Close a wheelchair's gearbox and carry its wheel shaft. Datum: the joint face on the wheel axis; z outward, x toward the layshaft at x 36.

- Housing face: M4 threads at (59.8, ±34), (-10.7, ±40.1) and (-41.5, 0); 4 mm dowels at (26, ±41.5); an O-ring 35 from the line between the axes.
- Wheel shaft: 6004 bearings (42 x 12) at z 19 to 31 and 38 to 50, then a 26 x 34 x 4 seal.
- Layshaft: a 608 bearing (22 x 7) at z 16 to 23.
- Gears reach in: 58.4 across to z 13.5 on the wheel axis, 17.6 across to z 14 on the layshaft.
- The wheel turns round the part, leaving radius 76 to z 24, 62 to z 30 and 27 to z 57.

A hard turn under braking puts 4.1 kN on the inner wheel bearing. Grease inside, damp floors outside. 40 a year.

Gear mesh and wheel run-out both hang on where three bearing seats lie relative to one face. I mill the part from 6061-T6 and cut the joint face and all bearing seats in one set-up; the outside follows in soft jaws. At 40 a year a casting would still need the same machining.

The inner wheel bearing presses on its seat with 4,100 / (42 x 12) = 8.1 MPa, which the aluminium takes easily. Both wheel bearings share one bore, open from the joint side. The outer bearing stops at a shoulder where the bore narrows to 34 for the seal, and a circlip groove at z 17.15 to 19 holds the inner one.

The gear room is 15 deep with radii of 31 and 13, so the large gear's tips clear it by 1.8. The flange is 8 thick. The body ends at z 27, 3 short of the wheel. The nose is 50 across and 55.5 high: walls of 4 round the bearings, and 2 clear of the turning bell.

The part in CadQuery (millimetres):

```python
"""Gear cover."""

from math import acos, atan2, cos, degrees, hypot, radians, sin
import cadquery as cq

CLEAR = {3: 3.4, 4: 4.5, 5: 5.5, 6: 6.6, 8: 9, 10: 10.5, 12: 12.4}
LEAD = 0.5  # lead-in chamfer
PRESS = 0.02
MOTOR_PINION = (0.8, 15, 0.3, 10)
LAY_GEAR = (0.8, 75, -0.3, 8)
CENTRES = LAY_GEAR[0] * (MOTOR_PINION[1] + LAY_GEAR[1]) / 2
B608 = (8, 22, 7)
B6004 = (20, 42, 12)
SEAT_608, SEAT_6004 = (outside - PRESS / 2 for _, outside, _ in (B608, B6004))  # K7, drawn 0.01 under the bearing's outside diameter
LAY_RELIEF = 18
CASE_R = 38
LUG_R = 4.5
LUG_OUT = 41.5
CASE_SCREWS = [(x + LUG_OUT * cos(radians(a)), LUG_OUT * sin(radians(a))) for x, a in ((CENTRES, 55), (0, 105), (0, 180), (0, 255), (CENTRES, 305))]
DOWELS = [(26, LUG_OUT), (26, -LUG_OUT)]
DOWEL_D = 4
DOWEL_PLAY = 0.03
COVER_FLANGE = 8
COVER_BODY = 27
COVER_H = 55.5
COVER_ROOM = 15
COVER_R, COVER_ROOM_R, COVER_NOSE_D = (35, 17), (31, 13), 50
LAY_SEAT_Z = 16
CLIP_Z = 19
CLIP_GROOVE = (44.5, 1.85)
SLEEVE_L = 7
SEAL = (26, 34, 4)
OUTER_BEARING_Z = CLIP_Z + B6004[2] + SLEEVE_L


def polar(radius, angle):
    return radius * cos(radians(angle)), radius * sin(radians(angle))


def belt(first_r, second, second_r):
    """The outline that wraps a circle at the origin and a second one."""
    toward = degrees(atan2(second[1], second[0]))
    spread = degrees(acos((first_r - second_r) / hypot(*second)))
    near = [polar(first_r, toward + a) for a in (spread, 180, -spread)]
    far = [(second[0] + x, second[1] + y) for x, y in (polar(second_r, toward + a) for a in (-spread, 0, spread))]
    return (
        cq.Workplane("XY")
        .moveTo(*near[0])
        .threePointArc(near[1], near[2])
        .lineTo(*far[0])
        .threePointArc(far[1], far[2])
        .close()
    )


def seat_bore(diameter, depth, point, way):
    """A bore with a lead-in that starts at point and runs along way."""
    mouth = cq.Workplane(cq.Plane(origin=point, xDir=(1, 0, 0), normal=way))
    bore = mouth.circle(diameter / 2).extrude(depth)
    lead_in = mouth.circle(diameter / 2 + LEAD).extrude(LEAD, taper=45)
    return bore.union(lead_in)


def post(diameter, height, point=(0, 0, 0)):
    """A round boss that stands on point."""
    return cq.Workplane("XY", origin=point).circle(diameter / 2).extrude(height)


def lug_corner(edge):
    """True where a lug meets the case wall."""
    c = edge.Center()
    on_wall = abs(hypot(c.x - min(max(c.x, 0), CENTRES), c.y) - CASE_R) < 0.01
    return on_wall and any(abs(hypot(c.x - x, c.y - y) - LUG_R) < 0.01 for x, y in CASE_SCREWS + DOWELS)


def case_plate(height):
    lugs = cq.Workplane("XY").pushPoints(CASE_SCREWS + DOWELS).circle(LUG_R).extrude(height)
    return (
        belt(CASE_R, (CENTRES, 0), CASE_R)
        .extrude(height)
        .union(lugs)
        .edges("|Z")
        .filter(lug_corner)
        .fillet(4.5)
    )


def cover_body_outline():
    return belt(COVER_R[0], (CENTRES, 0), COVER_R[1])


def cover_room_outline():
    return belt(COVER_ROOM_R[0], (CENTRES, 0), COVER_ROOM_R[1])


cover = (
    case_plate(COVER_FLANGE)
    .union(cover_body_outline().extrude(COVER_BODY))
    .union(post(COVER_NOSE_D, COVER_H))
    .cut(cover_room_outline().extrude(COVER_ROOM))
    .cut(seat_bore(SEAT_6004, OUTER_BEARING_Z + B6004[2] - COVER_ROOM, (0, 0, COVER_ROOM), (0, 0, 1)))
    .cut(seat_bore(SEAL[1], COVER_H, (0, 0, COVER_H), (0, 0, -1)))
    .cut(post(*CLIP_GROOVE, (0, 0, CLIP_Z - CLIP_GROOVE[1])))
    .cut(seat_bore(SEAT_608, LAY_SEAT_Z + B608[2] - COVER_ROOM, (CENTRES, 0, COVER_ROOM), (0, 0, 1)))
    .cut(post(LAY_RELIEF, LAY_SEAT_Z + B608[2] + 1 - COVER_ROOM, (CENTRES, 0, COVER_ROOM)))
    .cut(cq.Workplane("XY").pushPoints(CASE_SCREWS).circle(CLEAR[4] / 2).extrude(COVER_FLANGE))
    .cut(cq.Workplane("XY").pushPoints(DOWELS).circle((DOWEL_D + DOWEL_PLAY) / 2).extrude(COVER_FLANGE))
)

result = cover
```
